- Lifts one corner of a 64 g ducted quadcopter; turns clockwise seen from above.
- Datum: front face of the motor, on its axis, z up.
- Shaft: 1.0 mm, plain, ends at z = 6.5. The motor's mount reaches z = 0.9.
- Duct: 25.4 mm radius at its narrowest, lip at z = 9.4. Spokes below rise from z = -1.5 at 5 mm radius to z = 3.1 at the duct.
- Thrust: 0.16 N in hover near 21,500 rpm, 0.28 N at 28,700 rpm. The motor gives 1.4 mN m continuously.
- Open from above, it meets a curtain or a finger now and then.
- The maker's moulds do not fill long, thin tapers, and have no side cores.
- Two an aircraft: 400,000 a year.

With 1.4 mN m to spend and a duct of 25.4 mm radius, I choose two blades reaching 23.3 mm, which leaves about 2 mm at the tips. Polypropylene bends in a knock where a stiffer plastic might chip.

The blade angle falls from 35 degrees at the root to 13 at the tip, because the blade moves faster further out. The section has 6% camber and is 0.9 mm thick over most of its length. It stays full to mid-chord and only then thins to a 0.25 mm trailing edge, so that the mould fills.

At 28,700 rpm a blade of about 0.1 g, centred near 12.5 mm, pulls with some 11 N. That is roughly 3 MPa where it meets the hub.

The 0.96 mm bore grips the 1.0 mm shaft over 4 mm, with a small lead-in. The hub stays 1.3 mm above the motor's mount.

CAD program (CadQuery, mm):

```python
"""Propeller CW. Its z = 0 is the hub's foot, 2.2 mm above the front face of the motor; POD_TOP, MOTOR_Z and HUB_Z are heights above the aircraft's feet."""

import math
import cadquery as cq

SIDES = (-1, 1)
POD_TOP = 19
SHAFT_OUT = 6.5
MOTOR_Z = POD_TOP - 0.9  # front face of the can
HUB_Z, HUB_D, HUB_H, HUB_BORE, BLADE_Z = 20.3, 4.6, 6, 0.96, 3.6
BLADE = [(1.2, 3, 35, 0, 1.2), (5, 5.4, 32, -0.3, 1), (9.5, 7.8, 26, -0.6, 0.9), (14, 7.9, 20, -0.5, 0.9), (19, 6.5, 15.5, -0.1, 0.9), (23.3, 4, 13, 0.3, 0.9)]
CAMBER, BLADE_NOSE, BLADE_EDGE = 0.06, 0.5, 0.25  # height of the mean line over the chord; length of the nose's rounding; thickness of the trailing edge


def blade_point(row, hand, u, lift):
    """On a blade's section: u runs from the trailing edge (-1) to the leading edge (1); hand 1 turns anticlockwise."""
    _, chord, angle, sweep, _ = row
    x, y = hand * u * chord / 2, CAMBER * chord * (0.5 - u * u)
    turn = math.radians(hand * angle)
    return (
        x * math.cos(turn) - y * math.sin(turn) + hand * sweep,
        x * math.sin(turn) + y * math.cos(turn) + BLADE_Z + lift / math.cos(math.radians(angle) - math.atan(4 * CAMBER * u)),
    )


def blade_face(row, hand, s):
    """Points on an aerofoil's back (s = 1) or face (-1), from its round nose to its thin trailing edge."""
    _, chord, _, _, thickness = row
    shares = [(k / 10) ** 2 for k in range(11)]
    taper = lambda share: thickness - (thickness - BLADE_EDGE) * share ** 5  # full to mid-chord, so that the mould fills
    return [blade_point(row, hand, 1 - 2 * share, s * taper(share) / 2 * math.sqrt(1 - math.exp(-share * chord / BLADE_NOSE))) for share in shares]


def blade_sections(hand):
    sections = []
    for row in BLADE:
        face, back = [blade_face(row, hand, s) for s in SIDES]
        section = (
            cq.Workplane("YZ", origin=(row[0], 0, 0))
            .spline(face, parameters=list(range(len(face))))
            .lineTo(*back[-1])
            .spline(back, parameters=list(range(len(back))))
            .wire()
        )
        sections.append(section.val())
    return sections


hand = -1

sections = blade_sections(hand)
blade = cq.Workplane(obj=cq.Solid.makeLoft(sections))

prop = cq.Workplane(obj=cq.Solid.makeCone(HUB_D / 2 + 0.04, HUB_D / 2 - 0.04, HUB_H))
prop = prop.faces(">Z").edges().fillet(1)
for angle in (0, 180):
    prop = prop.union(blade.rotate((0, 0, 0), (0, 0, 1), angle))
prop = prop.cut(cq.Workplane("XY").circle(HUB_BORE / 2).extrude(MOTOR_Z + SHAFT_OUT - HUB_Z))
prop = prop.cut(cq.Workplane(obj=cq.Solid.makeCone(HUB_BORE / 2 + 0.25, HUB_BORE / 2, 0.3)))

result = prop
```
